The lifting deck of a pallet robot stands on four jacks and is steered by four guide posts. At each of these eight points it needs a seat, all alike; that makes 1,200 a year.

Each point lies midway between two deck ribs, 3 mm thick, 50 mm deep and 76 mm apart in the clear. The seat's underside must be 14 mm below the deck plate's underside. A 36 mm hole in the deck plate above gives access.

A jack presses up through a washer 30 mm across and has a 16.8 mm spigot that must be able to shift 1.5 mm any way. A guide post has a 20 mm spigot that should locate the deck but still tilt a little. Retainers go on both spigots from above.

If the proof load rocks onto two jacks, one seat takes 6.5 kN upward. All eight holes must match the lift's positions after the deck has been welded.

A square plate that fills the space between the ribs can be welded to both, so the jack's force goes straight into them. It is 76 x 76 mm, laser-cut from 8 mm S235, with 8 mm corner radii.

The thickness follows from the rocking case. Taken as simply supported over 76 mm, 6.5 kN on a 30 mm washer bends the plate with about 99 N m. Beside the hole that gives 168 MPa, under the steel's 235; 6 mm would reach about 298. The welded edges help further. An 8 mm plate also leaves 6 mm under the deck for the retainers.

One hole size serves both jobs. At 20.6 mm it leaves the jack's spigot 1.9 mm all round and the post's 0.3 mm. The holes are drilled after welding, all eight from one jig, because weld shrinkage would move holes cut beforehand.

The model, in build123d:

```python
"""Deck seat. Its hole is drilled after welding, with the other seven."""

from build123d import *

THICK = 8
SEAT = 76
SEAT_HOLE = 20.6


def holes(plane, spots, d, reach=THICK):
    """Round holes through what lies within reach of the plane."""
    with Locations(plane), Locations(*spots):
        Cylinder(d / 2, 2 * reach, mode=Mode.SUBTRACT)


def slab(size, t, radius=0, z=0):
    """A rectangular plate or block on the plane at height z."""
    with BuildSketch(Plane.XY.offset(z)) as sketch:
        RectangleRounded(*size, radius) if radius else Rectangle(*size)
    extrude(sketch.sketch, amount=t)


with BuildPart() as seat:
    slab((SEAT, SEAT), THICK, 8)
    holes(Plane.XY, [(0, 0)], SEAT_HOLE)

result = seat.part
```
